On the side of a robot's elbow, a steel box holds the plugs of four motors, and service staff open it through this lid. The lid closes a flat frame, 156 × 138 mm outside with a 112 × 114 mm opening, that has an M4 thread near each corner, on a rectangle of 128 × 110 mm; a foam gasket, stuck to the lid, is squeezed from 2.5 to 1.6 mm between them, down to a 12 mm washer at each thread. Coolant splash and dust must stay out (IP65) with these four screws alone, and the yearly need is 400.

With only four screws, the foam pushes the lid outward along free spans of 110 and 128 mm. Stiffness there matters more than strength. I therefore use 3 mm sheet, which is (3/2)³ = 3.4 times as stiff as 2 mm and still needs no folded edge.

The lid is a flat plate of DC01 steel, cut by laser and powder coated. It matches the frame's 156 × 138 mm, so that the gasket is backed over its whole width and no edge stands out to catch. The corners are rounded to 3 mm for the hands that take it off.

Four 4.5 mm holes lie 14 mm in from the edges. At that distance the 12 mm washers bear fully under the lid, with 8 mm of plate outside them.

The part in build123d (millimetres):

```python
"""Elbow lid."""

from build123d import *

CLEAR = {3: 3.4, 4: 4.5, 5: 5.5, 6: 6.6, 8: 9, 10: 11, 12: 13.5}
THICK_SHEET = 3


def grid(w, h, x=0.0, y=0.0):
    """The four corners of a rectangle about (x, y)."""
    return [(x + i * w / 2, y + j * h / 2) for i, j in ((1, 1), (-1, 1), (-1, -1), (1, -1))]


LID_INSET = 14
ELBOW_BOX = (156, 138, 142)


def lid_spots(box):
    return grid(box[0] - 2 * LID_INSET, box[1] - 2 * LID_INSET)


def lid_outline(box):
    with BuildSketch() as outline:
        RectangleRounded(box[0], box[1], 3)
        with Locations(*lid_spots(box)):
            Circle(CLEAR[4] / 2, mode=Mode.SUBTRACT)
    return outline.sketch


with BuildPart() as lid:
    extrude(lid_outline(ELBOW_BOX), THICK_SHEET, dir=(0, 0, 1))

result = lid.part
```
